Inside a robot's base, a split pipe clamp with an 88.9 mm bore, 30 mm wide, has to hold a harness of sixteen separate lines. They are three of 14 mm, two air hoses of 12 mm, four of 10 mm, six of 7 mm and one of 5 mm. Beyond the clamp the harness lies in a loose loop that twists half a turn either way, and none of that movement may reach the plugs. We need 200 a year of the piece that fills the clamp and grips each line. The lines are threaded before their plugs are fitted, and the air is dry.

Clamped as one bundle, the inner lines could creep, so each gets its own hole in a block of NBR. The block is 20 mm thick, which stays within the clamp's width, and 91.9 mm across. That is 3 mm over the bore, so drawing the clamp shut closes the rubber on every line.

The holes are cut to the lines' own diameters and spaced to leave about 2.9 mm of rubber or more between neighbours. The lines come without plugs, so no slits are needed and the block stays whole.

The disc is cut from slab by water jet, as a laser would char rubber this thick. The holes are drilled in a jig with the rubber frozen, because soft rubber gives way under a drill. Neither step needs a mould, which 200 pieces would hardly repay.

The model, in CadQuery:

```python
"""Base insert."""

import math
import cadquery as cq

BASE_CLAMP_BORE = 88.9
LINES = {"power 1": (14, 25, 90), "power 2": (14, 26, 0), "power 3": (14, 0, 0), "power 4": (10, 13.5, 0), "power 5": (10, 13.5, 240), "power 6": (10, 13.5, 300),
         "encoder 1": (7, 24, 60), "encoder 2": (7, 24, 300), "encoder 3": (7, 19.5, 30), "encoder 4": (7, 19.5, 330), "encoder 5": (7, 19.5, 210), "encoder 6": (7, 19.5, 270),
         "user": (10, 13.5, 60), "air 1": (12, 13.5, 120), "air 2": (12, 13.5, 180), "earth": (5, 19.5, 150)}
SPREAD, INSERT_THICK, INSERT_OVER = 1.2, 20, 3


def polar(r, angle):
    return r * math.cos(math.radians(angle)), r * math.sin(math.radians(angle))


piece = cq.Workplane("XY").circle((BASE_CLAMP_BORE + INSERT_OVER) / 2)
for d, r, turn in LINES.values():
    piece = piece.moveTo(*polar(SPREAD * r, turn)).circle(d / 2)

result = piece.extrude(INSERT_THICK)
```
